A floating pump shaft is held at its height by two ring magnets, one above and one below a steel thrust disc. Design the body of the lower magnet. Heights are from the disc's lower face.

- Disc: 80 mm across, 8 mm thick, with a 0.5 mm gap to each magnet. The upper magnet's face is at 8.5 mm, 122 mm across, and this part sets its distance.
- Coil: 50.4 mm bore, 71.6 mm outside, 17 mm high, 420 ampere-turns. Pull at least 100 N with the gap at 0.65 mm.
- Four M5 screws on a 112 mm circle come up from below.
- A nut 19 mm across flats hangs to -19 mm; an M8 x 1 sensor must look at it from 1 mm below.
- Two bundles of leads pass down outside the disc, at 135° and -45°, from 42.5 mm radius outward. The yoke must come off without unsoldering them. Clearance is needed too at -135°, where both bundles rise to the connector, and at -57°, where a temperature probe's leads enter the well at -17 mm.
- Underneath: an earth terminal and four harness clips, on M4.
- The well is 126 mm across; 400 a year.

The part is a magnet pole, a spacer and a bracket in one, so it is turned from one piece of mild steel, which carries flux well, then milled, ground and nickel-plated.

A slot from 50 to 72 mm across and 18 mm deep takes the coil. It leaves two pole rings facing the disc, about 18.8 cm² together. At 0.65 mm, 420 ampere-turns give 0.41 T, which pulls about 120 N.

The rim stands 9 mm above the poles: the disc's 8 mm and both gaps. One ground height so sets the sum of the two gaps. The nut hangs in a 35 mm bore, whose 8 mm floor holds the sensor.

Three chases, 24 mm wide, are open at the rim, so the yoke slides past the leads with nothing to thread through. The one at -51° takes both the bundle at -45° and the probe's leads. Their lower edges are broken to spare the insulation. A 4 mm hole under the slot lets the coil's own leads out.

CAD program (build123d, mm):

```python
"""Lower yoke. Pulls the disc down; its rim sets both gaps, and its floor carries the axial sensor.
z = 0 is the yoke's underside, 28.5 mm below the disc's lower face."""

from collections import namedtuple
from math import cos, radians, sin
from build123d import *

Holes = namedtuple("Holes", "circle n start")
Port = namedtuple("Port", "angle z seat spot bore cord flange holes m length")
PLUG = Port(-135, 38, 109, 70, 36, 3, 3.2, Holes(56.1, 4, 45), 3, 8)
PROBE = Port(-57, 39, 114, 22, 5, 1.5, 1.5, Holes(13, 2, 65), 2.5, 6)
AXIAL_GAP = 0.5
DISC_D = 80
DISC_T = 8
YOKE_D, YOKE_BORE, LOW_YOKE_H, YOKE_HOLES = 122, 35, 37, Holes(112, 4, 0)
LOW_POLE_H = LOW_YOKE_H - DISC_T - 2 * AXIAL_GAP
SLOT_IN, SLOT_OUT, SLOT_DEPTH, LEAD_W = 50, 72, 18, 4
PICKUP_M = 8
PICKUP_FLOOR = 8
EARTH_HOLE = Holes(96, 1, 165)
POWER_ANGLE, SIGNAL_ANGLE, SIDE = PLUG.angle + 270, PLUG.angle + 90, {"Power": -1, "Signal": 1}
NOTCH_R = 42.5
CHASE_W, CHASE_CORNER, CHASE_BREAK = 24, 9, 1  # in the yoke's rim, from NOTCH_R outward
CHASE_ANGLES = (POWER_ANGLE, PLUG.angle, (SIGNAL_ANGLE + PROBE.angle) / 2)
P_CLIP_TAIL = 12.5
P_CLIP_PLACES = ((-25, 47, -40), (34, 10, 90))  # ahead, aside, and the angle of the tail
Thread = namedtuple("Thread", "pitch clear counterbore head key")
M = {2.5: Thread(0.45, 2.9, 5, 4.5, 2), 3: Thread(0.5, 3.4, 6, 5.5, 2.5), 4: Thread(0.7, 4.5, 8, 7, 3), 5: Thread(0.8, 5.5, 10, 8.5, 4),
     6: Thread(1, 6.6, 11, 10, 5), 8: Thread(1.25, 9, 15, 13, 6), 10: Thread(1.5, 11, 18, 16, 8), 12: Thread(1.75, 13.5, 20, 18, 10)}
TAP = {2.5: 5.5, 3: 6, 4: 9.5, 5: 11, 6: 12, 8: 18, 12: 23}  # depths of blind threads
RETAINER_TAP = 7.2
FLIP = Rot(180, 0, 0)
STAND = (Align.CENTER, Align.CENTER, Align.MIN)
HANG = (Align.CENTER, Align.CENTER, Align.MAX)


def section(*corners, datum=0):
    """Half section of a round piece. A corner is (r, z), or (r, z, chamfer or fillet, size)."""
    with BuildSketch(Plane.XZ, mode=Mode.PRIVATE) as sketch:
        with BuildLine():
            Polyline([(r, z - datum) for r, z, *_ in corners], close=True)
        make_face()
        for r, z, blend, size in (corner for corner in corners if len(corner) > 2):
            blend(sketch.vertices().sort_by_distance((r, z - datum))[0], size)
    return sketch.sketch


def tap_drill(m, depth, pitch=None):
    """Diameter and depth of the core hole under a blind thread."""
    pitch = pitch or M[m].pitch
    return round(m - pitch + 0.01, 1), depth + 2 * pitch


def tapped(m, depth=None, pitch=None):
    """Blind threads at the current locations."""
    depth = depth or TAP[m]
    core, reach = tap_drill(m, depth, pitch)
    Cylinder(m / 2, depth, align=HANG, mode=Mode.SUBTRACT)
    Cylinder(core / 2, reach, align=HANG, mode=Mode.SUBTRACT)


def polar(r, angle, z):
    return r * cos(radians(angle)), r * sin(radians(angle)), z


def p_clips(harness, z):
    return [Rot(0, 0, PLUG.angle) * Pos(ahead, SIDE[harness] * aside, z) * Rot(0, 0, SIDE[harness] * tail) * FLIP for ahead, aside, tail in P_CLIP_PLACES]


def p_clip_holes(z):
    return [place * Pos(P_CLIP_TAIL, 0, 0) for harness in SIDE for place in p_clips(harness, z)]


def circle_of(holes, z=0, facing=Location()):
    return [Rot(0, 0, holes.start + 360 * i / holes.n) * Pos(holes.circle / 2, 0, z) * facing for i in range(holes.n)]


def make_ring(bore, outside, length):
    with BuildPart() as ring:
        Cylinder(outside / 2, length, align=STAND)
        Hole(bore / 2)
    return ring.part


def yoke_openings(z, inward):
    """Screw holes, and open chases that let the yoke slide past the leads; their edges are broken on the outer face, at z."""
    with Locations(circle_of(YOKE_HOLES)):
        Hole(M[5].clear / 2)
    for angle in CHASE_ANGLES:
        for flare, depth, taper in ((0, LOW_YOKE_H, 0), (CHASE_BREAK, CHASE_BREAK, 45)):
            with BuildSketch(Plane((0, 0, z), x_dir=polar(1, angle, 0), z_dir=(0, 0, inward)), mode=Mode.PRIVATE) as chase:
                with Locations((NOTCH_R + CHASE_W, 0)):
                    RectangleRounded(2 * (CHASE_W + flare), CHASE_W + 2 * flare, CHASE_CORNER + flare)
            extrude(chase.sketch, depth, taper=taper, mode=Mode.SUBTRACT)


def lower_yoke_section():
    return section((0, 0), (YOKE_D / 2, 0, chamfer, 0.5), (YOKE_D / 2, LOW_YOKE_H, chamfer, 0.5), (DISC_D / 2 + 1, LOW_YOKE_H),
                   (DISC_D / 2 + 1, LOW_POLE_H), (YOKE_BORE / 2, LOW_POLE_H), (YOKE_BORE / 2, PICKUP_FLOOR), (0, PICKUP_FLOOR))


slot = make_ring(SLOT_IN, SLOT_OUT, SLOT_DEPTH)
with BuildPart() as yoke:
    revolve(lower_yoke_section())
    with Locations((0, 0, LOW_POLE_H - SLOT_DEPTH)):
        add(slot, mode=Mode.SUBTRACT)
    yoke_openings(0, 1)
    Hole(PICKUP_M / 2)
    with Locations(circle_of(EARTH_HOLE, 0, FLIP)):  # earths the whole housing, which is screwed metal to metal
        tapped(4)
    with Locations(p_clip_holes(0)):
        tapped(4, RETAINER_TAP)
    with PolarLocations((SLOT_IN + SLOT_OUT) / 4, 1, POWER_ANGLE):  # way out for the coil's leads
        Hole(LEAD_W / 2)

result = yoke.part
```
